- Leads a cable harness from a fixed plate into a robot's swinging arm, and carries the rubber V-ring that seals the gap.
- Fixed plate: 4 mm thick with a Ø70.4 hole. Four M4 threads on an 84 mm circle, the first at 18°. The sleeve goes in from the outside, on a gasket 1 mm thick when squeezed.
- V-ring: size 70, for shafts of 68 to 73 mm. It sits against the plate's inner face and doesn't turn.
- The arm's cover begins 9 mm inside the plate. It is 3 mm thick, has a Ø74 opening and swings round the sleeve.
- A connector of 44 × 30 mm must pass through, then a 24 mm harness that moves as the arm swings.
- Water jets and dust outside. A sealed cover over the plate's outer side keeps them off the sleeve's flange and open bore. 1,000 a year.

With Ø70 outside, the sleeve suits the V-ring and clears the swinging cover by 2 mm all round. The connector measures 53 mm across its corners. A 64 mm bore passes it and leaves a 3 mm wall, which is plenty because the ring only grips it.

The tube is 20 mm long under its flange. Gasket and plate take up 5 of that, so it ends 15 mm inside the plate, 3 mm beyond the cover's inner face. The harness therefore can't rub on the cover's edge. Chamfers at both ends of the bore protect the cables too.

A Ø96 × 3 flange covers the gasket and takes the screws. No seal slides on the sleeve, so soft metal will do: it's turned from 6061 bar and drilled.

The model, in CadQuery:

```python
"""Guide sleeve. z = 0 is the flange's face on the gasket, 5 mm outside the plate's inner face, and z points into the arm."""

import cadquery as cq

CLEAR = {3: 3.4, 4: 4.5, 5: 5.5, 6: 6.6, 8: 9, 10: 11, 12: 13.5, 16: 18}
SLIP = 0.03  # the tube's outside is turned this much under its nominal diameter
SLEEVE_D = 70
SLEEVE_BORE = 64
SLEEVE_FLANGE = 96
SLEEVE_T = 3
SLEEVE_L = 20

# flange, tube and bore
sleeve = (
    cq.Workplane("XY", origin=(0, 0, -SLEEVE_T))
    .circle(SLEEVE_FLANGE / 2)
    .extrude(SLEEVE_T)
    .faces(">Z")
    .workplane()
    .circle((SLEEVE_D - SLIP) / 2)
    .extrude(SLEEVE_L)
    .faces(">Z")
    .workplane()
    .hole(SLEEVE_BORE)
)

# chamfers at the tube's end, the bore's mouth and the flange's rim
sleeve = sleeve.faces(">Z").edges().chamfer(1)
sleeve = sleeve.faces("<Z").edges(cq.selectors.RadiusNthSelector(0)).chamfer(2)
sleeve = sleeve.faces("<Z").edges(cq.selectors.RadiusNthSelector(-1)).chamfer(0.5)

# screw holes through the flange
SLEEVE_HOLES = (
    cq.Workplane("XY", origin=(0, 0, -SLEEVE_T))
    .polarArray(84 / 2, -18, 360, 4)
    .circle(CLEAR[4] / 2)
    .extrude(SLEEVE_T)
)

result = sleeve.cut(SLEEVE_HOLES)
```
